- Job: close the round service opening at the elbow end of a robot's upper arm. Dealers take it off to reach the joint's screws.
- The arm ends in a collar 90.8 mm across. Its flat end face is the datum; in it are a 63 mm opening, a groove for an O-ring of 68 mm diameter and 1.5 mm cord, and four M3 threads, 6 mm deep, on a 75 mm circle.
- Round the collar, 10.5 mm below the datum, is a milled seat 105 mm across.
- Loads: 25 mbar from inside, water jets and knocks from outside.
- The outside should be smooth, with nothing standing proud to catch a sleeve or hold paint.
- 300 a year.

Air at 25 mbar pushes on the 68 mm seal circle with about 9 N, so strength isn't the question. The cap has to stay flat on its O-ring and survive knocks.

I turn it from 6061-T6, then drill it and paint it. A pressing would need a tool for 300 pieces a year and wouldn't lie as flat.

The plate is 3.5 mm thick. Countersunk M3 screws end flush in it, with 1.8 mm of straight hole left below the 1.7 mm countersink. Their 8 mm length then reaches 4.5 mm into the threads.

A 3 mm thick rim with a 91 mm bore slips over the collar with 0.2 mm of play and centres the cap. It reaches down 10.3 mm and stops 0.2 mm above the milled seat, so the cap always rests on the sealing face, and jets don't strike the O-ring joint directly. A 2 mm chamfer breaks the outer edge.

The part in FreeCAD (millimetres):

```python
"""Elbow cap."""

from math import cos, hypot, radians, sin

import FreeCAD as App
import Part
from FreeCAD import Vector

LEAD_IN = 0.5
EDGE = 0.3
CLEAR = {2.5: 2.9, 3: 3.4, 4: 4.5, 5: 5.5, 6: 6.6, 8: 9}
COUNTERSINK = {2.5: 5.7, 3: 6.8}


def polar(radius, angle):
    return radius * cos(radians(angle)), radius * sin(radians(angle))


CAP_SKIN = 3.5
CAP_SIDE = 3
CAP_SCREW = (3, 8)
J3_DRUM = dict(seat=158, top=172, cap=97, cap_screws=37.5)


def chamfered(points):
    """A turned outline as (diameter, z); a third value chamfers that corner."""
    out = []
    for k, (d, z, *size) in enumerate(points):
        for other in (points[k - 1], points[(k + 1) % len(points)]) if size else ():
            part = size[0] / hypot((other[0] - d) / 2, other[1] - z)
            out.append((d + (other[0] - d) * part, z + (other[1] - z) * part))
        if not size:
            out.append((d, z))
    return out


def profile(points):
    """The half section of a turned piece, to revolve about z."""
    corners = [Vector(d / 2, 0, z) for d, z in chamfered(points)]
    return Part.Face(Part.makePolygon(corners + corners[:1]))


def circle(diameter, count, start=0):
    """The places of a hole circle."""
    return [polar(diameter / 2, start + 360 * k / count) for k in range(count)]


def sunk_hole(thread, depth, x, y, z):
    hole = CLEAR[thread]
    sink = (COUNTERSINK[thread] - hole) / 2
    drill = Part.makeCylinder(hole / 2, depth, Vector(x, y, z - depth))
    cone = Part.makeCone(hole / 2, COUNTERSINK[thread] / 2, sink, Vector(x, y, z - sink))
    return drill.fuse(cone)


def cap_holes(radius):
    return circle(2 * radius, 4)


def cap_outline(d):
    """z = 0 is the cap's inner face, which lies on the collar."""
    rim, bore = d["seat"] - d["top"] + CAP_SKIN + 0.2, d["cap"] - 2 * CAP_SIDE
    return [(0, CAP_SKIN), (d["cap"], CAP_SKIN, 2), (d["cap"], rim, EDGE), (bore, rim, LEAD_IN), (bore, 0), (0, 0)]


outline = cap_outline(J3_DRUM)
screws = J3_DRUM["cap_screws"]

top = outline[0][1]
lid = profile(outline).revolve(Vector(0, 0, 0), Vector(0, 0, 1), 360)
for x, y in cap_holes(screws):
    lid = lid.cut(sunk_hole(CAP_SCREW[0], top, x, y, top))

result = lid.removeSplitter()
Part.show(result)
```
